Design the shelf for the power electronics in a wheeled robot's base. Origin: the robot's vertical axis; x sideways, y to the rear.

- Four M8 studs at (±125, −58) and (±125, 120) pass through it. Hexagon pillars, 14 across flats, clamp it from both sides and pass on up to 500 N each.
- On top sit two motor drivers, two converters and a breaker, about 1 kg. M3 screws: (±10, −138), (±126, −138), (±34, 106), (±110, 106), (±17, 104).
- A circuit board stands on four clinched M3 standoffs at (±70, ±60), which need 4.2 mm holes.
- On each side, motor and sensor leads rise within x 88 to 122, y −38 to 38.
- Everything stays within 235 of the axis, inside the skirt.
- The battery strap lifts out upward from y = 140 rearward.
- 1,000 a year.

One flat plate does this: 3 mm S235, cut by laser, then drilled and tapped in a jig and powder coated with the threads masked. The four standoff holes are masked too, with the steel round them underneath: powder would narrow them by over 0.1 mm, and the standoffs must bite into bare metal.

The load is small, about a kilogram of equipment, and the pillar forces pass straight through the clamped spots. What settles the thickness is the thread: 3 mm gives an M3 screw six turns, so the units need no nuts underneath.

The plate is 290 wide and runs from y = −180, ahead of the motor drivers, to 138, just short of the strap's way out. Corners of 18 mm radius keep it about 224 from the axis.

Two slots of 40 × 80 pass the leads and leave room for a rubber lining. Each leaves 20 mm of plate outside it. The stud holes are 9 mm, so four pillars can find their places together.

CAD program (OpenSCAD, mm):

```openscad
// Middle deck.

$fn = 96;

SIDES = [1, -1];
CLEAR_8 = 9;  // clearance hole for an M8 screw

// Each point and its twin across x = 0.
function pairs(points) = [for (p = points, side = SIDES) [side * p.x, p.y]];

PILLARS = pairs([[125, -58], [125, 120]]);
DECK_W = 290;
DECK_REAR = 138;
MID_DECK_T = 3;
MID_DECK_FRONT = -180;
DECK_SLOTS = pairs([[105, 0]]);
DECK_SLOT = [40, 80];
DECK_SLOT_R = 12;
DECK_R = 18;
DRIVER = [104, 76, 34];
DRIVERS = pairs([[68, -138]]);
CONVERTER = [64, 50, 28];
CONVERTERS = [[72, 106], [-72, 106]];  // 5 V, 12 V
BREAKER = [22, 44, 46];
BREAKER_AT = [0, 104];
EAR_OUT = 6;
BOARD_INSET = 5;
POWER_BOARD = [150, 130];
POWER_BOARD_AT = [0, 0];
BOARD_STANDOFF_D = 4.2;

// The two fixing holes of a bought box.
function ears(size, at = [0, 0]) =
    [for (side = SIDES) at + [side * (size.x / 2 + EAR_OUT), 0]];

function board_holes(size, at = [0, 0]) =
    [for (u = SIDES, v = SIDES)
        at + [u * (size.x / 2 - BOARD_INSET), v * (size.y / 2 - BOARD_INSET)]];

// Round holes of one diameter. A hole at a screw's own diameter is tapped.
module hole_pattern(d, places) {
    for (p = places) translate(p) circle(d = d);
}

module rounded_rectangle(size, r) {
    offset(r = r) square([size.x - 2 * r, size.y - 2 * r], center = true);
}

module deck_outline(front) {
    difference() {
        translate([0, (front + DECK_REAR) / 2])
            rounded_rectangle([DECK_W, DECK_REAR - front], DECK_R);
        for (p = DECK_SLOTS)
            translate(p) rounded_rectangle(DECK_SLOT, DECK_SLOT_R);
        hole_pattern(CLEAR_8, PILLARS);
    }
}

BREAKER_SCREWS = ears(BREAKER, BREAKER_AT);
MID_DECK_SCREWS = [
    for (at = DRIVERS) each ears(DRIVER, at),
    for (at = CONVERTERS) each ears(CONVERTER, at),
    each BREAKER_SCREWS
];

linear_extrude(height = MID_DECK_T)
    difference() {
        deck_outline(MID_DECK_FRONT);
        hole_pattern(3, MID_DECK_SCREWS);
        hole_pattern(BOARD_STANDOFF_D, board_holes(POWER_BOARD, POWER_BOARD_AT));
    }
```
